We need the visible face of a rack cover: it should feel like solid metal, let in 22 l/s of air and take a 100 N hand, backed by a plastic frame. Count x from its middle and z from the chassis ears, in mm.

Its outside, before rounding, follows z 36.3 at x 0, 32.3 at ±172, 41 at ±190, 24.5 at ±204 and 16.5 at ±215, where end caps cover it. The frame is 86 wide at z 0, with sides leaning in 3°. Foam tapes, 5 wide, lie at y ±36.5.

A frame rim stands through the face from x −206.2 (66.8 wide) to −193.8 (50.7 wide). Behind it, a 41 wide arm passes through as far as x −181.1. Arm bosses of 5.8 diameter pass at (−111.2, 11.6) and (−64, −11.6). The face must be earthed to a 2.9 screw at (220, 9.5), on a seat at z 15.5. Room air, 10 to 40 °C; 20,000 a year.

Aluminium 5052-H32, 0.61 mm thick, gives a real metal face at little weight and can be drawn over the ridges. Its long edges turn down 3 mm over the frame, which stiffens them and hides the cut.

Air enters through 96 kites of 21.5 × 10 mm, eight rows of twelve that point left and right in turn. Neighbouring edges run parallel, so the webs stay about 4 mm wide while the field is some 47% open. The two arm bosses pass through the widest part of two kites, where a 9 mm circle fits. Corners are rounded to 0.4 mm for the punches.

The vents are pierced after drawing, so that forming doesn't distort them. The opening for rim and arm lies in a steep slope, so it is punched with the sheet tipped 16°. A 7 mm tab at the right end stays bare when the rest is anodised; its 2.3 mm hole lets the screw cut into metal.

CAD program (CadQuery, mm):

```python
"""Face skin."""

from math import cos, radians, sin, tan
import cadquery as cq

WIDTH, HEIGHT = 482, 86  # within a rack 19 2U panel, 482.6 x 88.1
SIDE_DRAFT = 3  # grained outer walls
PLAY = 0.15  # a side, between mouldings
SHEET_PLAY = 0.5  # round the pressed skin
BODY_X = 7.5  # middle of the face, counted from that of the whole cover, as the clips' places are; all else counts from the face's middle
CROWN_Z = 36.3
DIP, RIDGE, KNEE, END = (172, 32.3), (190, 41), (204, 24.5), (215, 16.5)
DIP_R, RIDGE_R, KNEE_R = 45, 6, 25
BODY_HALF = END[0]
SKIN_T, SKIN_EDGE, SKIN_R = 0.61, 3, 1.3  # brushed sheet; its long edges are drawn down over the frame
VENTS = dict(length=21.5, width=10, nose=6, pair=32, pitch=29.2, row=7.7, columns=12, rows=8)
VENT_R = 0.4  # corners of the punches
WINDOW_TILT = 16  # the opening in the steep slope is pierced, and the right end trimmed, with the skin tipped
POCKET_X, POCKET_W, POCKET_R = (-206.5, -193.5), (68, 51), 2.5
SHELF_X = -179
LEDGE_Z = 13
LEDGE_T = 2.5
TAB_W = 7
TAB_R = 1.5
ARM_W = 41
PILOT_D = 2.3
LEFT_CLIP_X, LEFT_CLIP_Y, RIGHT_CLIP_X, RIGHT_CLIP_Y = -232.5, 33.5, 233.5, 9.5
CLIP_REACH = 6
RIGHT = WIDTH / 2
LEDGE_TOP = LEDGE_Z + LEDGE_T
CLIPS = [(LEFT_CLIP_X, -LEFT_CLIP_Y, 180), (LEFT_CLIP_X, LEFT_CLIP_Y, 0), (RIGHT_CLIP_X, -RIGHT_CLIP_Y, -90), (RIGHT_CLIP_X, RIGHT_CLIP_Y, -90)]
CLIP_SCREWS = [(x + CLIP_REACH * sin(radians(turn)), y - CLIP_REACH * cos(radians(turn))) for x, y, turn in CLIPS]
EARTH_SCREW = CLIP_SCREWS[-1]
EARTH_X, EARTH_Y = EARTH_SCREW[0] - BODY_X, EARTH_SCREW[1]
TAB_END = EARTH_X + TAB_W / 2


def slope(degrees):
    return tan(radians(degrees))


def kites(length, width, nose, pair, pitch, row, columns, rows):
    """Corners of each kite by (row, place), from its blunt end. The rows point right and left in turn."""
    start = -(pair + (columns - 1) * pitch) / 2
    shape = [(0, 0), (nose, -width / 2), (length, 0), (nose, width / 2)]
    return {(i, k): [((-1) ** i * (start + k * pitch + x), ((rows - 1) / 2 - i) * row + (-1) ** i * y) for x, y in shape]
            for i in range(rows) for k in range(columns)}


VENT_CORNERS = kites(**VENTS)


def outline(corners):
    """A flat wire through corners (x, y, radius)."""
    wire = cq.Wire.makePolygon([cq.Vector(x, y, 0) for x, y, _ in corners], close=True)
    for x, y, radius in corners:
        corner = min(wire.Vertices(), key=lambda v: (v.X - x) ** 2 + (v.Y - y) ** 2)
        wire = wire.fillet2D(radius, [corner])
    return wire


def rounded(corners, radius):
    wire = cq.Wire.makePolygon([cq.Vector(x, y, 0) for x, y in corners], close=True)
    return wire.fillet2D(radius, wire.Vertices())


def face_section(depth):
    """All that lies this far or more under the line of the face, seen from the side. Past its ends the line runs level, on the ledges."""
    level = LEDGE_TOP + SKIN_T
    foot = (END[0] + (END[1] - level) * (END[0] - KNEE[0]) / (KNEE[1] - END[1]), level)
    side = [DIP, RIDGE, KNEE, foot, (RIGHT, level), (RIGHT, -HEIGHT / 4)]
    points = [cq.Vector(x, 0, z) for x, z in side + [(-x, z) for x, z in reversed(side)]]
    crown = cq.Edge.makeThreePointArc(points[-1], cq.Vector(0, 0, CROWN_Z), points[0])
    section = cq.Wire.assembleEdges([crown, *cq.Wire.makePolygon(points).Edges()])
    for (x, _), radius in ((DIP, DIP_R), (RIDGE, RIDGE_R), (KNEE, KNEE_R), (foot, TAB_R)):
        section = section.fillet2D(radius, [v for v in section.Vertices() if abs(abs(v.X) - x) < 0.01])
    if depth:
        section = section.offset2D(-depth, "intersection")[0]
    return section


def face_z(x, depth=0):
    upright = cq.Edge.makeLine(cq.Vector(x, 0, 0), cq.Vector(x, 0, HEIGHT))
    return max(v.Z for v in upright.intersect(cq.Face.makeFromWires(face_section(depth))).Vertices())


def under_face(depth, half=BODY_HALF):
    return (
        cq.Workplane("XZ")
        .add(face_section(depth).translate(cq.Vector(0, HEIGHT, 0)))
        .toPending()
        .extrude(2 * HEIGHT)
        .intersect(cq.Workplane().box(2 * half, 4 * HEIGHT, 2 * HEIGHT))
    )


def hull(depth, inset, edge_r, half=BODY_HALF):
    """The body under the face, between the drafted side walls."""
    foot, top = HEIGHT / 2 - inset, HEIGHT / 2 - inset - HEIGHT * slope(SIDE_DRAFT)
    return (
        cq.Workplane("YZ", origin=(-half, 0, 0))
        .polyline([(-foot, 0), (foot, 0), (top, HEIGHT), (-top, HEIGHT)])
        .close()
        .extrude(2 * half)
        .intersect(under_face(depth, half + 1))
        .edges()
        .filter(lambda e: e.Center().z > 1 and abs(e.Center().x) < half - 0.1 and abs(e.Center().y) > 1)
        .fillet(edge_r)
    )


def pocket_corners():
    (x0, x1), (w0, w1) = POCKET_X, POCKET_W
    return [(x0, -w0 / 2), (x1, -w1 / 2), (x1, w1 / 2), (x0, w0 / 2)]


def skin_window():
    """Corners and radii of the opening for the pocket and the root of the arm, as the tipped punch sees them."""
    a, b, c, d = pocket_corners()
    half = ARM_W / 2 + SHEET_PLAY + PLAY
    notch = [(b[0], -half), (SHELF_X, -half), (SHELF_X, half), (b[0], half)]
    corners = []
    for x, y, radius in [(*a, POCKET_R), (*b, POCKET_R), *[(*p, VENT_R) for p in notch], (*c, POCKET_R), (*d, POCKET_R)]:
        corners.append((x * cos(radians(WINDOW_TILT)) + face_z(x, SKIN_T / 2) * sin(radians(WINDOW_TILT)), y, radius))
    return corners


def skin_tab():
    return (
        cq.Workplane()
        .moveTo(TAB_END - TAB_W, EARTH_Y)
        .rect(2 * TAB_W, TAB_W)
        .extrude(HEIGHT)
        .edges("|Z")
        .fillet(VENT_R)
        .cut(cq.Workplane().moveTo(EARTH_X, EARTH_Y).circle(PILOT_D / 2).extrude(HEIGHT))
        .intersect(under_face(0, TAB_END + 1))
        .cut(under_face(SKIN_T, TAB_END + 1))
    )


trim_plane = cq.Plane(
    origin=(BODY_HALF, 0, face_z(BODY_HALF, SKIN_T)), xDir=(0, 1, 0), normal=(1, 0, slope(WINDOW_TILT))
)
trim = cq.Workplane(trim_plane).rect(2 * HEIGHT, 2 * HEIGHT).extrude(HEIGHT)

tilt = radians(WINDOW_TILT)
window_plane = cq.Plane(origin=(0, 0, 0), xDir=(cos(tilt), 0, sin(tilt)), normal=(-sin(tilt), 0, cos(tilt)))
window = cq.Workplane(window_plane).placeSketch(cq.Sketch().face(outline(skin_window()))).extrude(WIDTH)

vents = (
    cq.Workplane()
    .add([rounded(corners, VENT_R) for corners in VENT_CORNERS.values()])
    .toPending()
    .extrude(HEIGHT)
)

skin = (
    hull(0, 0, SKIN_R)
    .cut(hull(SKIN_T, SKIN_T, SKIN_R - SKIN_T, BODY_HALF + 1))
    .cut(under_face(SKIN_EDGE, BODY_HALF + 1))
    .cut(trim)
    .union(skin_tab())
    .cut(window)
    .cut(vents)
)

result = skin
```
